Join a gear motor's output shaft to a worm, in line and without play that a hand would notice. Both shafts are 12 mm. Measure from the shoulder where the worm's stub begins: the stub ends at 13 mm, the motor's shaft begins at 14 mm, and the motor's pilot face stands at 42 mm. Each shaft has a key 4 mm wide that stands 1.5 mm proud, from 1.5 to 11.5 mm on the worm and from 16 to 36 mm on the motor. Near the worm's end a retaining ring leaves a free diameter of 26 mm.

The torque is 2.3 N m rated and 4.6 N m at the motor's current limit, in both directions, at 200 rpm. The motor must pull straight off for repair. The space is closed, but may get damp. Quantity: 400 a year.

Both shafts have the same diameter and key width, so one straight sleeve does the job. It is turned from 304, because damp can reach it, and reamed 12 mm H7 right through, which also keeps the shafts in line.

One keyway, 4 mm wide, is broached through the whole length and takes both keys. It reaches 7.8 mm from the axis, 0.3 mm above the keys. With an outside diameter of 22 mm, 2.9 mm of wall remains at its corners, and the sleeve clears the retaining ring by 2 mm all round.

At 4.6 N m the worm's key carries 4.6 / 0.006 = 770 N. On 6 mm of straight flank, 1.5 mm high, that is 85 MPa, which 304 takes.

The sleeve is 41 mm long. Worm shoulder and motor pilot trap it with 1 mm to spare, so it needs no screw, and the motor pulls straight off.

The part in build123d (millimetres):

```python
"""Coupling."""

from build123d import *

EDGE = 0.5  # broken edges and lead-ins
WORM_END_D = 12
WORM_KEY = 4
COUPLING_D, COUPLING_L, COUPLING_KEYWAY_TO = 22, 41, 7.8


def half_section(*corners):
    """Half of a round piece, on the XZ plane. A corner is (diameter, z) or (diameter, z, chamfer)."""
    points = [Vector(c[0] / 2, c[1]) for c in corners]
    outline = []
    for k, (corner, point) in enumerate(zip(corners, points)):
        sides = (points[k - 1], points[(k + 1) % len(points)])
        outline += [point + (side - point).normalized() * corner[2] for side in sides] if len(corner) > 2 else [point]
    return Plane.XZ * Face(Wire.make_polygon(outline))


with BuildPart() as coupling:
    revolve(half_section((WORM_END_D, 0, EDGE), (COUPLING_D, 0, EDGE), (COUPLING_D, COUPLING_L, EDGE), (WORM_END_D, COUPLING_L, EDGE)), Axis.Z)
    Box(COUPLING_KEYWAY_TO, WORM_KEY, COUPLING_L, align=(Align.MIN, Align.CENTER, Align.MIN), mode=Mode.SUBTRACT)

result = coupling.part
```
